This sheet is repeated 63 times in each stepper motor, 1.26 million a year, to build a 32 mm long stator core together with one closing sheet. Inside it turns a rotor of 34.8 mm with 50 teeth, and end caps centre themselves in the core's 35 mm bore. The core carries a two-phase winding of eight coils, each with 30 turns of 0.5 mm wire on insulation 0.8 mm thick, wound by needle from the bore. Four M3 tie screws pass through at 50.5 × 31.5 mm. Four M4 mounting screws with 7 mm heads, and their driver, must pass along the outside on a 47.14 mm square; the frame may measure 57 mm across. The sheets must hold together as a stack before the tie screws go in.

Eight poles stand 45° apart, which is 6.25 rotor pitches, so each pole is a quarter pitch on from the last. That is what two phases need. Six teeth fit on each pole at the rotor's pitch of 7.2°, with gaps 1.3 mm wide.

The poles are 5.5 mm wide. Half a pole's flux turns each way into the yoke, so the yoke needs 2.75 mm. Clear of the tie holes it has at least 3.3 mm. At each tie hole the flux divides between 2.5 mm inside the hole and 1.0 mm outside it, 3.5 mm together. Slot mouths of 1.8 mm let the wire in.

The outline is a 56.4 mm square. Scallops of 5.2 mm radius at its corners clear the mounting screws, and 3.3 mm holes pass the tie screws.

For this number I stamp 0.5 mm M400-50A in a progressive die. Eight dimples push pegs of 1.52 mm into the 1.5 mm recesses of the next sheet, so the core leaves the press as one stack, with no weld to short the sheets together.

The model, in build123d:

```python
"""Stator lamination."""

import math
from functools import cache
from build123d import *

NEMA_SQUARE = 47.14
MOTOR_W = 56.4
SCALLOP_R = 5.2
MOTOR_EDGE_R = 2
TIE_PITCH = (50.5, 31.5)
SHEET_T, DIMPLE_D, DIMPLE_H, DIMPLE_PRESS, TIE_HOLE_D = 0.5, 1.5, 0.25, 0.02, 3.3
STATOR_BORE = 35
POLES = 8
POLE_TEETH = 6
ROTOR_TEETH = 50
POLE_W, SHOE_BACK, YOKE_IN, SLOT_CORNER, SLOT_MOUTH, SLOT_R = 5.5, 19.5, 24.8, 25.6, 1.8, 0.3
TOOTH_GAP = 1.3
STATOR_GAP_DEPTH = 0.9
STATOR_DIMPLE_AT = (26, 11)
BASE = (Align.CENTER, Align.CENTER, Align.MIN)
TIE_HOLES = [(a * TIE_PITCH[0] / 2, b * TIE_PITCH[1] / 2) for a, b in ((1, 1), (-1, 1), (-1, -1), (1, -1))]
STATOR_DIMPLES = [(a * u, b * v) for u, v in (STATOR_DIMPLE_AT, STATOR_DIMPLE_AT[::-1]) for a in (1, -1) for b in (1, -1)]


def polar(r, angle):
    return r * math.cos(math.radians(angle)), r * math.sin(math.radians(angle))


def rounded(points, plane=Plane.XY):
    """A polygon; a third number rounds that corner."""
    with BuildSketch() as sketch:
        Polygon(*[p[:2] for p in points], align=None)
        for x, y, radius in [p for p in points if len(p) == 3]:
            fillet(sketch.vertices().sort_by_distance((x, y, 0))[0], radius)
    return plane * sketch.sketch


def motor_corners():
    """The motor's square, scalloped round the four mounting screws."""
    half, wall = MOTOR_W / 2, NEMA_SQUARE / 2 - SCALLOP_R
    corner = [(half, wall, MOTOR_EDGE_R), (wall, wall, SCALLOP_R), (wall, half, MOTOR_EDGE_R)]
    return [(x * c - y * s, x * s + y * c, r) for c, s in ((1, 0), (0, 1), (-1, 0), (0, -1)) for x, y, r in corner]


def slot_corners(inset=0, mouth=SLOT_MOUTH, radius=SLOT_R):
    """One winding slot about +x, between two poles, with its mouth reaching into the bore."""
    c, s = polar(1, 180 / POLES)
    back, side, yoke = SHOE_BACK + inset, POLE_W / 2 + inset, YOKE_IN - inset
    along_pole = [(back, (back * s - mouth / 2) / c), (back, side), (yoke, side), (yoke, (SLOT_CORNER - inset - yoke * c) / s)]
    half = [(STATOR_BORE / 2 - 1, -mouth / 2), *[(u * c + v * s, v * c - u * s, *([radius] if radius else [])) for u, v in along_pole]]
    return half + [(x, -y, *r) for x, y, *r in half[::-1]]


SLOT_ANGLES = [180 / POLES + 360 * k / POLES for k in range(POLES)]
STATOR_GAP_ANGLES = [360 * (p / POLES + (k - POLE_TEETH / 2 + 1) / ROTOR_TEETH) for p in range(POLES) for k in range(POLE_TEETH - 1)]


def turned_by(angles):
    return Locations(*[Rot(0, 0, angle) for angle in angles])


@cache
def stator_face():
    with BuildSketch() as sheet:
        add(rounded(motor_corners()))
        Circle(STATOR_BORE / 2, mode=Mode.SUBTRACT)
        with turned_by(SLOT_ANGLES):
            add(rounded(slot_corners()), mode=Mode.SUBTRACT)
        with turned_by(STATOR_GAP_ANGLES), Locations((STATOR_BORE / 2 + STATOR_GAP_DEPTH - TOOTH_GAP, 0)):
            SlotOverall(2 * TOOTH_GAP, TOOTH_GAP, mode=Mode.SUBTRACT)
        with Locations(*TIE_HOLES):
            Circle(TIE_HOLE_D / 2, mode=Mode.SUBTRACT)
    return sheet.sketch


face = stator_face()
places = STATOR_DIMPLES

with BuildPart() as sheet:
    extrude(face, amount=SHEET_T)
    with Locations(*places):
        Cylinder((DIMPLE_D + DIMPLE_PRESS) / 2, SHEET_T + DIMPLE_H, align=BASE)
        Cylinder(DIMPLE_D / 2, DIMPLE_H, align=BASE, mode=Mode.SUBTRACT)

result = sheet.part
```
